- A drone's spray tank is filled and shut many times a day by someone in wet gloves. This part shuts it.
- Datum: the face that bears on the gasket, z up, sizes in mm.
- Spout: external thread 76 x 5, full from z = -4.6 to -12, with a chamfered tip. Its 82 flange tops out at z = -17.
- Gasket: foam ring, 62 inside, 75.4 outside, 3 thick, to be squeezed to about 2.1.
- Vent: a bought duckbill valve, pushed in from above. It needs a 4 hole about 5.5 long and a seat 7 across.
- Off in about two turns; it must not cross-thread.
- Torque: 3 N m by hand.
- Farm chemicals and sun.
- Yearly need: 200.

The cap needs a coarse thread, a grip and a vent seat in one chemical-proof piece. Moulded polypropylene gives all three. Plain grades turn brittle and crack in the sun, so it must be a UV-stabilised grade for outdoor use. The thread and the gasket's recess are cut after moulding, so the core draws straight out.

The thread is 7 mm long, from z = -12 to -5. Below it lie 4.5 mm of plain mouth, which square the cap on the spout before the thread bites and so prevent cross-threading. Above it a plain recess of 76.6 mm holds the gasket. The skirt ends at z = -16.5, just clear of the spout's flange.

Twenty-four ribs round the skirt give a gloved hand its grip. They bring the diameter to about 85 mm and taper upward with the skirt for release.

The top is 2.5 mm thick. That is too short for the vent valve, so a central boss lengthens the 4 mm hole to 5.5 mm without thickening the whole lid.

The part in CadQuery (millimetres):

```python
"""Filler cap. z = 0 is the face that bears on the gasket."""

import cadquery as cq

FILLER_THREAD = (76, 5)
CAP_R = 41.5
CAP_H = 19
CAP_T = 2.5
CAP_RIBS = 24
CAP_MOUTH = 4.5
VENT_HOLE, VENT_Z = 4, CAP_T + 3  # a duckbill valve lets air in, and no liquid out
FILLER_R = FILLER_THREAD[0] / 2
FILLER_CAP_OUT = [(CAP_R, CAP_T - CAP_H), (CAP_R - 0.4, CAP_T - 1.5), (CAP_R - 1.8, CAP_T), (4.5, CAP_T), (4.2, VENT_Z)]
FILLER_CAP_IN = [(FILLER_R + 0.3, CAP_T - CAP_H), (FILLER_R + 0.2, CAP_T - CAP_H + CAP_MOUTH), (FILLER_R, CAP_T - CAP_H + CAP_MOUTH), (FILLER_R, -FILLER_THREAD[1]), (FILLER_R + 0.3, -FILLER_THREAD[1]),
                 (FILLER_R + 0.3, 0), (VENT_HOLE / 2, 0), (VENT_HOLE / 2, VENT_Z)]


def half_section(outside, inside):
    """Half the section of a round piece, to be revolved about Z."""
    return cq.Workplane("XZ").polyline(outside + inside[::-1]).close()


def ribs(radius, count, d, z, height):
    """Grip ribs that taper upward like the skirt they stand on."""
    rib = cq.Solid.makeCone(d / 2, d / 2 - 0.025 * height, height)
    return (
        cq.Workplane("XY", origin=(0, 0, z))
        .polarArray(radius, 0, 360, count)
        .eachpoint(lambda loc: rib.moved(loc), useLocalCoordinates=True)
    )


cap = half_section(FILLER_CAP_OUT, FILLER_CAP_IN).revolve(360, (0, 0, 0), (0, 1, 0))
cap = cap.union(ribs(CAP_R - 0.3, CAP_RIBS, 3, CAP_T - CAP_H, CAP_H - 2))

result = cap
```
